Warm air rises between a stove's back and its rear shield, and this piece turns it forward over the stove's top into the room. Zero is the flue's axis at the level of the top surface, in mm. The top plate ends 135 behind the axis. A flat bracket face stands 191 behind it, with pilot holes for 4.8 tapping screws 33.5 below the surface, at the centre and 164 to either side. The shield has a notch 382 wide, open upward, which begins 53 below the surface. The flue collar is 158.5 in diameter and 51 high; keep 40 clear of it all round, and stay below its rim. One of the stove pipe's screws enters the collar from straight behind, 44.5 above the surface. The piece carries only its own weight, in hot air. Build rate: 2,000 a year.

With no load but its own weight, thin sheet is enough: 1.2 mm DC01, laser-cut, folded twice and painted.

A flange 50 high lies in the shield's notch, directly on the bracket, with three 5.5 holes for the screws. At 379 wide it has 1.5 of play on each side. From there the sheet slopes forward and up, so that the air turns in two steps, and then runs level 45 above the stove's top, below the collar's rim. Its front edge is 103 behind the flue's axis, so on either side of the flue it overlaps the top plate by 32 and the stream leaves over the plate.

A round cut of 120 radius, centred 14 behind the flue's axis, keeps the edge more than 50 from the collar. The front corners are cut off by 25.5.

The level part lies at about the height of a screw driven into the collar from behind. The piece comes off with its three screws for that job.

The part in CadQuery (millimetres):

```python
"""Rear deflector.

The flue's axis is at x = 0, y = 409, and y grows to the rear. z = 0 is the upper face of the level part,
45 above the stove's top. The heights among the constants count from the floor, where the stove's top is at 719.
"""

import cadquery as cq

SKIN_T = 1.2
SCREW_D = 5.5
SHIELD_Y = 600
STAY_TOP = 710.5
STAY_XS = (-164, 0, 164)
STAY_ROWS = (25, 65)
DEFLECTOR_W, DEFLECTOR_Z, DEFLECTOR_KNEE, DEFLECTOR_YS = 379, 764, 718, (512, 563)
DEFLECTOR_CORNER, DEFLECTOR_CUT_R, DEFLECTOR_CUT_Y = 25.5, 120, 423
DEFLECTOR_BOTTOM = 668


def bent(points, t, width):
    """Sheet that lies t thick to the left of the (y, z) points, with left-hand bends of inside radius t."""
    p = [cq.Vector(*q) for q in points]
    left = [cq.Vector(0, 0, 1).cross(b - a).normalized() for a, b in zip(p, p[1:])]
    other = [q + (a + b) * (t / (1 + a.dot(b))) for q, a, b in zip(p, left[:1] + left, left + left[-1:])]
    sheet = cq.Workplane("YZ", origin=(-width / 2, 0, 0)).polyline(p + other[::-1]).close().extrude(width)
    for outside, inside in zip(p[1:-1], other[1:-1]):
        for corner, radius in ((outside, 2 * t), (inside, t)):
            sheet = sheet.edges(cq.selectors.NearestToPointSelector((0, corner.x, corner.y))).fillet(radius)
    return sheet


back, (front, bend) = SHIELD_Y + SKIN_T, DEFLECTOR_YS
deflector = bent(
    [(back, DEFLECTOR_BOTTOM - DEFLECTOR_Z), (back, DEFLECTOR_KNEE - DEFLECTOR_Z), (bend, 0), (front, 0)],
    SKIN_T,
    DEFLECTOR_W,
)
deflector = deflector.edges("|Z").edges("<Y").chamfer(DEFLECTOR_CORNER)

cutout = cq.Workplane("XY").center(0, DEFLECTOR_CUT_Y).circle(DEFLECTOR_CUT_R).extrude(2 * SKIN_T, both=True)
screws = (
    cq.Workplane("XZ")
    .pushPoints([(x, STAY_TOP - STAY_ROWS[0] - DEFLECTOR_Z) for x in STAY_XS])
    .circle(SCREW_D / 2)
    .extrude(-2 * back)
)

result = deflector.cut(cutout).cut(screws)
```
